The side arm of a mobile robot carries a drive wheel at one end and a castor at the other, and rocks about 2 degrees either way on a fixed 25 mm pin. This part is the arm's bearing housing.

Measured outward along the pin from the face of the frame's support plate:
- The arm is a 12 mm steel plate from 34 to 46. Its hole is cut to suit this part, which must sit square to it.
- Two flanged plain bushes run on the pin: 25 bore, 28 outside, 21.5 long with a flange of 35 x 1.5. They have a bend under the flange that must not be pinched.
- Leave 0.4 play between the inner flange and the support plate.
- The pin's head, 10 thick, follows the outer flange, and the robot's cover begins at 100.
- Load: 4 kN across the pin, at 37. It shifts by up to 20 either way as the castor swivels.

Yearly need: 600.

The load wanders over 40 mm, so I want the bushes far apart. The boss starts at 1.9, which is the flange plus the play, and is 70 long. Each bush has 20 in the bore, one at either end, so their middles are 50 apart. With the load 20 off the middle between them, one takes 4 x 45/50 = 3.6 kN, or 3600/(20 x 25) = 7 MPa.

It is turned from S355 tube, because it is welded to the arm. The body is 44 across, which leaves 8 of wall round the 28 bore. A 50 mm collar runs from the inner end to the plate's near face, 32.1 long; pulled against the plate, it sets the boss square before welding.

Both mouths of the bore have a 2 mm chamfer, 0.5 more than the bush's wall, to clear the bend under the flange. The bore is finished after welding, since the heat would distort it.

The part in CadQuery (millimetres):

```python
"""Rocker boss. z = 0 is its inner end; the collar lies against the rocker's plate."""

import cadquery as cq

PLATE = 8
CHEEK_Y = 208
ROCKER_Y = 250
BOSS_D, BOSS_COLLAR, BOSS_L = 44, 50, 70  # the collar sets the boss square on its plate
END_PLAY = 0.4
ROCKER_BUSH = (25, 28, 21.5, 35)
LEAD_IN = 0.5
BOSS_Y = CHEEK_Y + PLATE + END_PLAY + (ROCKER_BUSH[1] - ROCKER_BUSH[0]) / 2
ROCKER_MOUTH = (ROCKER_BUSH[1] - ROCKER_BUSH[0]) / 2 + LEAD_IN  # a chamfer that clears the bend under an ISO 3547 flange

boss = (
    cq.Workplane("XY")
    .circle(BOSS_D / 2)
    .extrude(BOSS_L)
    .union(cq.Workplane("XY").circle(BOSS_COLLAR / 2).extrude(ROCKER_Y - BOSS_Y))
    .faces("<Z or >Z")
    .edges()
    .chamfer(LEAD_IN)
    .faces(">Z")
    .workplane()
    .hole(ROCKER_BUSH[1])
    .faces("<Z or >Z")
    .edges(cq.selectors.RadiusNthSelector(0))
    .chamfer(ROCKER_MOUTH)
)

result = boss
```
